Design the fixed body of a small 50:1 strain wave unit. It holds the output bearing, bolts to the machine and carries the internal teeth. z = 0 is the joint with the bearing's outer ring; z rises toward the motor.

- Bearing ring: 62 mm outside, 48 mm centring bore 2.2 mm deep. Ten M3 screws on 55.5 mm, first at 0°, reach 8 mm past the joint.
- Machine: 63 mm bore, face at z = 12.5, eight M4 bolts on 71 mm, first at 18°.
- Motor flange: face at z = 20.5, 48 mm bore, eight M4 screws midway between those bolts. This joint must hold grease.
- Flexspline: 100 teeth, module 0.4, 20° flanks, profile shift 2.8, tips 42.84 mm while round, teeth at z = 14.2 to 22.2. It is pushed out 0.424 mm at two opposite places.

Output torque is 28 N m and tilting moment 50 N m. Play must be minimal. Yearly need: 3,000.

Teeth, flange and body are one piece, so torque passes to the machine's bolts without another joint. For 50:1 the ring needs 102 teeth. Their tips stand on 42.88 mm, 0.02 mm a side clear of the round flexspline, and the gaps reach 43.81 mm, which leaves 0.06 mm under a fully engaged tooth.

The steel is 42CrMo4, tempered before cutting, so no later heat can distort the bore. It is turned from tube and drilled, and the teeth are broached. Behind them the bore opens to 45 mm, wider than the gaps, so the broach runs free and the oval cup turns clear.

A 47.98 mm spigot, 2 mm long, centres the bearing ring, and a second one centres the motor flange. The body is 62 mm across and rises to the 63 mm pilot only near the flange, which is 79 mm across and 8 mm thick. The M3 threads are 9 mm deep for screws that reach 8 mm. A groove 1.5 mm wide and 0.8 mm deep takes the motor side's O-ring.

The model, in CadQuery:

```python
"""Housing gear 42. Here z = 0 is the unit's output face and the joint with the bearing's outer ring is at z = 16.5;
take 16.5 off for the brief's z."""

import math
import cadquery as cq

EDGE = 0.3  # edge break and lead-in
SLIP = 0.02  # play of a pilot in its bore; it comes off the pilot
FOOT = 0.4  # blend at the foot of a pilot or collar
PITCH = {3: 0.5, 4: 0.7, 5: 0.8, 6: 1.0, 10: 1.5}  # ISO coarse threads
CLEAR = {3: 3.4, 4: 4.5, 5: 5.5}
DRILL_POINT = 140
MORE_TEETH = 2  # in the ring than on the flexspline
PRESSURE_ANGLE = 20
TOPPING = 0.1  # taken off the tips, in mm
WAVE = 1.06  # radial deflection over the balls, in modules
TIP_ROOM = 0.15  # between tip and root in full mesh, in modules
GLAND_WIDTH, GLAND_DEPTH = 1.5, 0.8

teeth = 100  # of the flexspline
module = 0.4
shift = 2.8  # of the profile, in modules
band = 8  # length of the teeth
wave = WAVE * module
flex_tip = module * (teeth + 2 * shift + 2) - 2 * TOPPING
# The round flexspline just passes. The teeth engage one module deep from the balls to the mouth, and about a third at their rear end.
ring_tip = flex_tip + 2 * SLIP

RIM_SCREW, RIM_SCREW_LENGTH = 3, 20
SHOULDER_Z, SEAM_Z = 4.5, 16.5  # the outer race's screw face and its joint with the housing
REGISTER_LENGTH = 2
MOUNT_HOLES = 8

plug_angle = 18
rim_count, rim_circle = 10, 55.5
clear_d = 45  # room round the cup
body_d = 62
pilot_d, pilot_z = 63, 24
flange_d, flange_z, flange_t = 79, 29, 8
mount_thread, mount_circle = 4, 71
motor_pilot_d, motor_pilot_length = 48, 2

flange_back = flange_z + flange_t
back = flange_back + motor_pilot_length
register = clear_d + 3  # the housing's spigot in the outer race
teeth_z = back - band - 0.5
gland_d = motor_pilot_d + 4


def polar(r, angle):
    return r * math.cos(math.radians(angle)), r * math.sin(math.radians(angle))


def point_length(d):
    return d / 2 / math.tan(math.radians(DRILL_POINT / 2))


def tooth_outline(count, root, tip, half_width):
    """Corners of a toothed outline with a tooth on the x axis; half_width(d) is a tooth's half thickness."""
    half_root, half_tip = (math.degrees(2 * half_width(d) / d) for d in (root, tip))
    flanks = ((root, -half_root), (tip, -half_tip), (tip, half_tip), (root, half_root))
    return [polar(d / 2, 360 * k / count + a) for k in range(count) for d, a in flanks]


def flex_half_width(d):
    """Half the thickness of an involute tooth on the diameter d."""
    rack, involute = math.radians(PRESSURE_ANGLE), lambda a: math.tan(a) - a
    flank = math.acos(module * teeth * math.cos(rack) / d)
    return d / 2 * ((math.pi / 2 + 2 * shift * math.tan(rack)) / teeth + involute(rack) - involute(flank))


def ring_outline():
    """The ring gear's bore: its gaps take the teeth over the balls without backlash. Rings and flexsplines are measured over pins and paired."""
    root = flex_tip + 2 * (wave + TIP_ROOM * module)
    return tooth_outline(teeth + MORE_TEETH, ring_tip - module / 2, root, lambda d: flex_half_width(d - 2 * wave))


# Turned body, drawn as its half section
nose = SEAM_Z - REGISTER_LENGTH
spigot_r, pilot_r = (register - SLIP) / 2, (motor_pilot_d - SLIP) / 2
clear_r, body_r, step_r, flange_r, tip_r = clear_d / 2, body_d / 2, pilot_d / 2, flange_d / 2, ring_tip / 2

body = (
    cq.Workplane("XZ")
    .moveTo(clear_r + EDGE, nose)
    .lineTo(spigot_r - EDGE, nose)
    .lineTo(spigot_r, nose + EDGE)
    .lineTo(spigot_r, SEAM_Z)
    .lineTo(body_r - EDGE, SEAM_Z)
    .lineTo(body_r, SEAM_Z + EDGE)
    .lineTo(body_r, pilot_z - (step_r - body_r))
    .lineTo(step_r, pilot_z)
    .lineTo(step_r, flange_z - FOOT)
    .tangentArcPoint((step_r + FOOT, flange_z), relative=False)
    .lineTo(flange_r - EDGE, flange_z)
    .lineTo(flange_r, flange_z + EDGE)
    .lineTo(flange_r, flange_back - EDGE)
    .lineTo(flange_r - EDGE, flange_back)
    .lineTo(pilot_r, flange_back)
    .lineTo(pilot_r, back - EDGE)
    .lineTo(pilot_r - EDGE, back)
    .lineTo(tip_r + 0.2, back)
    .lineTo(tip_r, back - 0.2)
    .lineTo(tip_r, teeth_z)
    .lineTo(clear_r, teeth_z - 1)
    .lineTo(clear_r, nose + EDGE)
    .close()
    .revolve(360, (0, 0, 0), (0, 1, 0))
)

# Plain mounting holes, and as many tapped ones between them for the motor flange.
# They are drilled from the flange's front, where angles run the other way.
flange_front = cq.Workplane(cq.Plane(origin=(0, 0, flange_z), xDir=(1, 0, 0), normal=(0, 0, -1)))
for d, phase in ((CLEAR[mount_thread], plug_angle), (mount_thread, plug_angle + 180 / MOUNT_HOLES)):
    body = (
        body.copyWorkplane(flange_front)
        .polarArray(mount_circle / 2, -phase, 360, MOUNT_HOLES)
        .cskHole(d, d + 2 * EDGE, 90)
    )

# Rim screw threads, drawn at their major diameter
rim_depth = SHOULDER_Z + RIM_SCREW_LENGTH + 1 - SEAM_Z
rim_core = RIM_SCREW - PITCH[RIM_SCREW]
rim_drilled = rim_depth + 1.6 * PITCH[RIM_SCREW]  # a blind tap needs room under its tip
rim_mouth = 0.2
rim_thread = (
    cq.Workplane("XZ")
    .polyline([
        (0, 0),
        (RIM_SCREW / 2 + rim_mouth, 0),
        (RIM_SCREW / 2, rim_mouth),
        (RIM_SCREW / 2, rim_depth),
        (rim_core / 2, rim_depth),
        (rim_core / 2, rim_drilled),
        (0, rim_drilled + point_length(rim_core)),
    ])
    .close()
    .revolve(360, (0, 0, 0), (0, 1, 0))
    .val()
)
rim_threads = (
    cq.Workplane("XY", origin=(0, 0, SEAM_Z))
    .polarArray(rim_circle / 2, 0, 360, rim_count)
    .eachpoint(lambda loc: rim_thread.moved(loc))
)
body = body.cut(rim_threads)

# O-ring groove of mean diameter gland_d
gland = (
    cq.Workplane("XY", origin=(0, 0, flange_back))
    .circle((gland_d + GLAND_WIDTH) / 2)
    .circle((gland_d - GLAND_WIDTH) / 2)
    .extrude(-GLAND_DEPTH)
)
body = body.cut(gland)

# Ring teeth
ring_bore = (
    cq.Workplane("XY", origin=(0, 0, teeth_z - 1))
    .polyline(ring_outline())
    .close()
    .extrude(back - teeth_z + 1)
)

result = body.cut(ring_bore)
```
